When a child holds a walking toy's legs, the output gear must let go of the crank shaft at about 18 mN m, in either direction. This piece joins the two. Positions run along the shaft from the gearbox's middle plane. The steel shaft, 3.0 mm across and 2.5 mm over its flat, slides right through. The acetal gear has a 5.65 mm bore; its driving face, at 5.1 mm, lies in a 10.4 mm recess and can take any matching teeth. A spring of 5.8 mm inside diameter, between −3.0 and 3.6 mm, pushes the gear outward with 4.8 N. Its seat has a 4.72 mm socket, 2.5 mm deep, pressed on from the far end to a stop at −3.0 mm. The acetal case starts at 6.5 mm, with a greased 4.75 mm bearing out to 9.1 mm; the next piece on the shaft begins at 9.2 mm. Quantity: 200,000 a year.

Slipping both ways calls for symmetrical ramps. Under a 9.0 mm flange stand four radial ridges, 0.45 mm high with 35° flanks. At a mean radius of 3.5 mm and a friction angle of 11°, they slip at 4.8 × 3.5 × tan 46° = 17.4 mN m.

The hub is moulded in nylon, since it rubs on acetal at the gear and in the bearing, and unlike plastics wear better together. A body 5.5 mm across carries the gear. One end is a 4.6 mm journal. The other is a 4.8 mm spigot, 0.08 mm tight in the seat's socket, with a shoulder that fixes the spring's length.

Only about 3 mm of the bore has a flat, at the flange and just below it. The rest is round, with a ramp that leads the shaft on to the flat; two core pins meet at the flat's end. The gate is at the flange's edge, where the recess leaves 0.7 mm for its stub.

CAD program (build123d, mm):

```python
"""Clutch hub."""

import math
from build123d import *

DRAFT = 0.8
LEAD_IN = 0.3
CASE_BOSS_X = 9.1
HUB_X, HUB_D, HUB_FLANGE, HUB_SPIGOT, DOG_H, DOG_RAMP = (-3.0, 5.1, 6.3), 5.5, 9.0, (4.8, 2.4), 0.45, 35  # spigot: diameter, length
JOURNAL, JOURNAL_X = 4.6, CASE_BOSS_X + 0.05
CRANK_D = 3.0
CRANK_FLAT = 2.5
UP, DOWN = (Align.CENTER, Align.CENTER, Align.MIN), (Align.CENTER, Align.CENTER, Align.MAX)


def tan(degrees):
    return math.tan(math.radians(degrees))


def at_z(z):
    return Plane.XY.offset(z)


def closed(half):
    """The whole of an outline that is given for x >= 0."""
    return [*half, *((-x, y) for x, y in reversed(half) if x)]


def boss(plane, d, length, *spots, draft=DRAFT, mode=Mode.ADD):
    """Round bosses or holes, d across on the plane and wider by their draft away from it; a negative length runs against its normal."""
    ends = (d / 2, d / 2 + abs(length) * tan(draft))
    with Locations(plane), Locations(*spots or [(0, 0)]):
        if draft:
            Cone(*(ends if length > 0 else ends[::-1]), abs(length), align=UP if length > 0 else DOWN, mode=mode)
        else:
            Cylinder(d / 2, abs(length), align=UP if length > 0 else DOWN, mode=mode)


def dogs(grow=0.0):
    """Four greased ridges with sloping flanks: they carry the torque, and ride out of their grooves when a leg is held."""
    with BuildPart() as ridges:
        for turn in (0, 90):
            with BuildSketch(Plane.XZ.rotated((0, 0, turn))):
                Polygon(*closed([(0.3 + (DOG_H + 0.05) / tan(DOG_RAMP) + 2 * grow, HUB_X[1] + 0.05), (0.3, HUB_X[1] - DOG_H - 2 * grow)]), align=None)
            extrude(amount=HUB_FLANGE / 2 - 0.3 + 4 * grow, both=True)
    return ridges.part


def crank_section(z, grow=0.0):
    """The D of the crank shaft, with its flat toward +y."""
    with BuildSketch(at_z(z)) as shape:
        Circle((CRANK_D + grow) / 2)
        with Locations((0, CRANK_FLAT - (CRANK_D - grow) / 2)):
            Rectangle(CRANK_D, CRANK_D, align=(Align.CENTER, Align.MIN), mode=Mode.SUBTRACT)
    return shape.sketch


def journal(side):
    """Hub and spring seat make a spool that runs in the gearbox; the crank shaft slides through it, and the next piece on the shaft at each end shuts it in."""
    with BuildPart() as sleeve:
        boss(at_z(side * HUB_X[2]), JOURNAL, side * (JOURNAL_X - HUB_X[2]), draft=0)
        chamfer(sleeve.edges().sort_by(Axis.Z)[-1 if side > 0 else 0], 0.15)
    return sleeve.part


flat = HUB_X[2] - 3  # the bore's flat lies under the flange, and a ramp leads the shaft on to it
with BuildPart() as hub:
    boss(at_z(HUB_X[0]), HUB_SPIGOT[0], -HUB_SPIGOT[1], draft=0)
    chamfer(hub.edges().sort_by(Axis.Z)[0], 0.15)
    boss(at_z(HUB_X[1]), HUB_D, HUB_X[0] - HUB_X[1], draft=-0.6)
    boss(at_z(HUB_X[1]), HUB_FLANGE, HUB_X[2] - HUB_X[1], draft=0)
    add([journal(1), dogs()])
    extrude(crank_section(flat, 0.05), 3, mode=Mode.SUBTRACT)
    boss(at_z(flat), CRANK_D + 0.05, -10, draft=0.6, mode=Mode.SUBTRACT)
    boss(at_z(HUB_X[2]), CRANK_D + 0.05, 3, draft=0, mode=Mode.SUBTRACT)
    boss(at_z(HUB_X[2]), CRANK_D + 0.05, -0.6, draft=-45, mode=Mode.SUBTRACT)
    boss(at_z(JOURNAL_X - LEAD_IN), CRANK_D + 0.05, LEAD_IN, draft=20, mode=Mode.SUBTRACT)

result = hub.part
```
